The thigh of a robot leg starts at the tail of a servo. Design the part that grips this servo and passes its torque on to the next bracket.

Datum: the servo's output axis, x toward its tail, z along the axis.
- Flange faces at z = ±16, with M2 holes at x = 22.5 and 30.5, y = ±13.5 on both faces; nuts sit in the servo.
- On each face a raised pad, y = ±10, runs to x = 32.5 and stands up to z = ±19.
- The servo's tail ends at x = 38.5.
- The next bracket bears on a plane at x = 43, centred on y = z = 0. It takes four M2 screws on a 16 mm circle, and two 2 mm spring pins at (y, z) = (-8, 8) and (8, -8).
- Stay beyond x = 16, where the hip bracket turns.
- Torque: 1.5 N·m at stall.
- 2,400 a year, indoors.

A U of 2 mm 5052-H32 reaches both flange faces and offers a flat web to the next bracket. It is laser-cut, bent twice at 2 mm radius, tumbled and anodised.

The ears are 34 mm wide and begin at x = 18.5. Each has a notch for the raised pad with 0.3 mm of clearance, which leaves two arms 6.7 mm wide that carry the screw holes. Eight screws share the torque: 1,500 N·mm / (8 x 14.1 mm) = 13 N each.

A brake can't hold a U to a tenth, so the inside is 32.4 mm over a 32 mm servo. The cap slides on, and the screws pull the ears down.

The web's inner face lies at x = 41, 2.5 mm behind the servo. Its screw holes are 2.2 mm, a close fit, and the two pin holes at opposite corners locate the joint so that it doesn't depend on friction alone. A 9.5 mm hole sits at the centre.

The part in build123d (millimetres):

```python
"""Femur cap."""

from build123d import *

SHEET, BEND_R = 2, 2
M2_CLEAR = 2.4
M2_CLOSE = 2.2  # ISO 273 fine, where the screws carry a joint's torque
SERVO_HALF = 16
FLANGE_X = (6.5, 14.5, 22.5, 30.5)
FLANGE_Y = 13.5
PAD_HALF = 10
PAD_END = 32.5
PAD_R = 2
HORN_PCD = 16
HORN_FACE = 20.5
FORK_HALF, FORK_WIDTH = HORN_FACE, 24
FORK_BORE = 9.5  # the hole at the web's centre
CAP_WEB, CAP_FROM, SEAT_HALF, PAD_GAP = 41, 18.5, 17, 0.3
CAP_PLAY = 0.4  # over the servo, for the brake's scatter; the screws close it
CAP_HALF = SERVO_HALF + CAP_PLAY / 2
DOWEL_D, DOWEL_AT = 2, 8  # ISO 8752 spring pins, at two opposite corners of each pair of webs
CAP_HOLES = [(x, s * FLANGE_Y) for x in FLANGE_X[2:] for s in (1, -1)]
HORN_HOLES = [(HORN_PCD / 2, 0), (0, HORN_PCD / 2), (-HORN_PCD / 2, 0), (0, -HORN_PCD / 2)]
DOWELS = [(DOWEL_AT, DOWEL_AT), (-DOWEL_AT, -DOWEL_AT)]


def rounded(corners):
    """A polygon of (x, y, corner radius)."""
    area = sum(a[0] * b[1] - b[0] * a[1] for a, b in zip(corners, corners[1:] + corners[:1]))
    with BuildSketch() as outline:
        Polygon(*[c[:2] for c in corners[::1 if area > 0 else -1]], align=None)
        for x, y, radius in corners:
            if radius:
                fillet(outline.vertices().sort_by_distance((x, y, 0))[0], radius)
    return outline.sketch


def both_sides(corners):
    """The corners, then their mirror images about x."""
    return corners + [(x, -y, r) for x, y, r in corners[::-1]]


def hub_holes():
    """The web's centre hole, and the four screw holes round it."""
    with BuildSketch() as holes:
        Circle(FORK_BORE / 2)
        with Locations(*HORN_HOLES):
            Circle(M2_CLOSE / 2)
    return holes.sketch


def pad_notch():
    """The notch that locates a plate on the servo's raised pad."""
    return rounded(both_sides([(0, PAD_HALF + PAD_GAP, 0), (PAD_END + PAD_GAP, PAD_HALF + PAD_GAP, PAD_R)]))


def bend_section(web, half):
    """The two bends of a U whose web's inner face lies at x = web, with the ears' inner faces at z = +-half."""
    with BuildSketch(Plane.XZ) as bends:
        with Locations((web - BEND_R, half - BEND_R)):
            Circle(BEND_R + SHEET)
            Circle(BEND_R, mode=Mode.SUBTRACT)
            Rectangle(2 * half, 2 * half, align=Align.MIN, mode=Mode.INTERSECT)
        mirror(about=Plane.XZ)
    return bends.sketch


def web_plane(web):
    return Plane((web + SHEET, 0, 0), x_dir=(0, 0, 1), z_dir=(-1, 0, 0))


def fork_web(half=FORK_HALF, width=FORK_WIDTH, y=0, diagonal=1):
    with BuildSketch() as web:
        with Locations((0, y)):
            Rectangle(2 * (half - BEND_R), width)
            add(hub_holes(), mode=Mode.SUBTRACT)
            with Locations(*[(u, diagonal * v) for u, v in DOWELS]):
                Circle(DOWEL_D / 2, mode=Mode.SUBTRACT)
    return web.sketch


def cap_ear():
    with BuildSketch() as ear:
        add(rounded(both_sides([(CAP_FROM, SEAT_HALF, 3), (CAP_WEB - BEND_R, SEAT_HALF, 0)])))
        add(pad_notch(), mode=Mode.SUBTRACT)
        fillet(ear.vertices().group_by(Axis.X)[0].sort_by_distance((CAP_FROM, 0, 0))[:2], 1)
        with Locations(*CAP_HOLES):
            Circle(M2_CLEAR / 2, mode=Mode.SUBTRACT)
    return ear.sketch


with BuildPart() as cap:
    extrude(Plane.XY.offset(CAP_HALF) * cap_ear(), SHEET)
    mirror(about=Plane.XY)
    extrude(bend_section(CAP_WEB, CAP_HALF), SEAT_HALF, both=True)
    extrude(web_plane(CAP_WEB) * fork_web(CAP_HALF, 2 * SEAT_HALF, diagonal=-1), SHEET)

result = cap.part
```
